Design the tyre of a guide wheel for the carriages of a small milling machine. It runs in a V slot of an aluminium profile: 90 degrees, 9.2 mm wide at the mouth, narrowing to a 6.2 mm throat. The axle stands 10.25 mm from the profile's face and is set to press the tyre 0.05 mm into the slot. Inside go two ball bearings, 16 mm outside and 5 mm wide, with a 1 mm shim between their inner rings. Cutting pushes on a wheel with up to about 180 N along its axle, at speeds up to 40 mm/s. Chips of wood and aluminium get into the track, and the profile must not wear before the wheel does. The machine holds eight, or 3,200 a year.

The tyre should be the part that wears, so it is plastic. Polycarbonate is stiff enough to hold the carriage and gives a little over a chip. Turning from rod keeps the tread true to the bearing seats.

The diameter is 23.9 mm. Its 45 degree flanks match the slot, and the flat tread is 5.9 mm wide, so it enters the 6.2 mm throat without touching and only the flanks carry. Overall width is 10.2 mm, which leaves the bearings standing 0.4 mm proud at each side, clear for the parts clamped against them.

The seats are 15.92 mm, a press of 0.08 mm on each bearing. That strains the plastic by 0.5%, about 11 MPa, so solvents that crack polycarbonate must be kept away. A rib 1 mm wide and 14.5 mm in bore parts the outer rings, matches the shim and carries the axial load.

The part in FreeCAD (millimetres):

```python
"""Large wheel."""

import FreeCAD as App
import Part
from FreeCAD import Vector

SHIM_T = 1
BEARING_625 = (5, 16, 5, 8.5)
LARGE_WHEEL = (23.9, 10.2, 5.9, BEARING_625)
WHEEL_PRESS = 0.005  # of the bearing's diameter; the rib between the outer rings holds the tyre axially


def wheel_half(wheel):
    """(radius, z) from the edge of the tread round to the edge of the rib that parts the two bearings."""
    diameter, width, tread, (_, outside, _, _) = wheel
    seat = outside * (1 - WHEEL_PRESS) / 2
    return [(diameter / 2, tread / 2), (diameter / 2 - (width - tread) / 2, width / 2), (seat + 0.2, width / 2),
            (seat, width / 2 - 0.2), (seat, SHIM_T / 2), (outside / 2 - 0.75, SHIM_T / 2)]


sizes = LARGE_WHEEL

half = wheel_half(sizes)
points = [Vector(r, 0, z) for r, z in half + [(r, -z) for r, z in reversed(half)]]
profile = Part.Face(Part.makePolygon(points + points[:1]))

result = profile.revolve(Vector(0, 0, 0), Vector(0, 0, 1), 360)
Part.show(result)
```
